A small rover's wheel needs a centre that joins three spokes to a driven axle and helps keep simulant out of the bearings.

Datum: wheel mid-plane on the axle's line; outboard positive.

- Axle: 7.97 mm diameter, ending at +5. A 2.5 mm cross pin at −9.5 sticks out on one side to 6.5 mm from the axis. On the same side, at 0, is a flat 3.4 mm from the axis.
- Spokes: three at 120°, in the mid-plane. Roots are 7.84 mm in diameter and start 5.5 mm from the axis.
- Bearing housing: fixed nose, 19.6 mm in diameter, ending at −13. Its flange face is at −32.
- Torque: 1.5 N·m peak, 2.1 N·m in a knock. Wheel load: 65 N.
- The outboard end stays within +14.
- Ten are made a year.

Torque goes through the cross pin, so the set screw only holds the hub in place. In a knock the pin presses with 2.1 N·m / 5.25 mm = 400 N. The pin is round and the slot's side is flat, so they meet on a line 2.5 mm long, and the side yields there. At 7075's yield of about 500 MPa, a strip 400 / (2.5 × 500) = 0.32 mm wide carries the load, which means a dent of 0.32² / (8 × 1.25) = 0.01 mm. Hard 7075 takes that, and holds the pressed spokes in short sockets.

The hub is turned from bar, 24 mm in diameter and 36 mm long, with bores and outside in one chucking. The 8 mm bore stops at +5, leaving a 3 mm closed end against dust. Inboard, a skirt bored 20.4 mm runs 15 mm over the fixed nose with 0.4 mm of radial gap, as a labyrinth.

Spoke sockets are reamed to 7.8 mm for a 0.04 mm press. Their floors leave 1.5 mm to the axle bore. A 2.55 mm slot takes the pin and brings the M4 set screw, midway between two spokes, over the axle's flat.

The part in OpenSCAD (millimetres):

```openscad
// Hub. Its skirt runs over the housing's nose as a dust labyrinth. A slot takes the axle's drive pin, which brings the set screw over its flat.

$fn = 96;
eps = 0.01;

LEAD_IN = 0.4;
SPOKES = 3;
SPOKE_ROOT = 5.5;
HUB_D = 24;
HUB_OUT = 8;
HUB_IN = 28;
SKIRT_BORE = 20.4;
SKIRT_L = 16.5;
HUB_FLOOR = 5;
SOCKET_D = 7.8;
SET_SINK = 5.5;
REAM_STOCK = 0.2;
REAM_SHORT = 0.5;
PIN_SLOT_W = 2.55;
PIN_SLOT_R = 8;
PIN_SLOT_H = 4;
SPOKE_ANGLES = [for (k = [0 : SPOKES - 1]) 30 + k * 360 / SPOKES];
BEARING_ID = 8;

// A frame at radius r whose z points away from the wheel axis.
module radial(angle, r) {
    rotate([0, 0, angle]) translate([r, 0, 0]) rotate([0, 90, 0]) children();
}

module hub_body() {
    rotate_extrude()
        polygon([
            [0, HUB_OUT],
            [0, HUB_FLOOR],
            [(BEARING_ID - REAM_STOCK) / 2, HUB_FLOOR],
            [(BEARING_ID - REAM_STOCK) / 2, HUB_FLOOR - REAM_SHORT],
            [BEARING_ID / 2, HUB_FLOOR - REAM_SHORT],
            [BEARING_ID / 2, SKIRT_L - HUB_IN + LEAD_IN],
            [BEARING_ID / 2 + LEAD_IN, SKIRT_L - HUB_IN],
            [SKIRT_BORE / 2, SKIRT_L - HUB_IN],
            [SKIRT_BORE / 2, -HUB_IN + LEAD_IN],
            [SKIRT_BORE / 2 + LEAD_IN, -HUB_IN],
            [HUB_D / 2 - LEAD_IN, -HUB_IN],
            [HUB_D / 2, -HUB_IN + LEAD_IN],
            [HUB_D / 2, HUB_OUT - LEAD_IN],
            [HUB_D / 2 - LEAD_IN, HUB_OUT]
        ]);
}

module pin_slot() {
    translate([0, 0, SKIRT_L - HUB_IN - eps])
        linear_extrude(PIN_SLOT_H + eps)
            hull() {
                translate([0, PIN_SLOT_R - PIN_SLOT_W / 2]) circle(d = PIN_SLOT_W);
                translate([-PIN_SLOT_W / 2, 0]) square([PIN_SLOT_W, PIN_SLOT_R - PIN_SLOT_W / 2]);
            }
}

module set_screw_hole() {
    radial(90, HUB_D / 2) {
        translate([0, 0, -HUB_D / 2]) cylinder(d = 4, h = HUB_D / 2 + eps);
        translate([0, 0, -SET_SINK / 2])
            cylinder(r1 = 0, r2 = SET_SINK / 2 + eps, h = SET_SINK / 2 + eps);
    }
}

difference() {
    hub_body();
    pin_slot();
    for (angle = SPOKE_ANGLES) {
        radial(angle, SPOKE_ROOT) cylinder(d = SOCKET_D - REAM_STOCK, h = HUB_D);
        radial(angle, SPOKE_ROOT + REAM_SHORT) cylinder(d = SOCKET_D, h = HUB_D);
    }
    set_screw_hole();
}
```
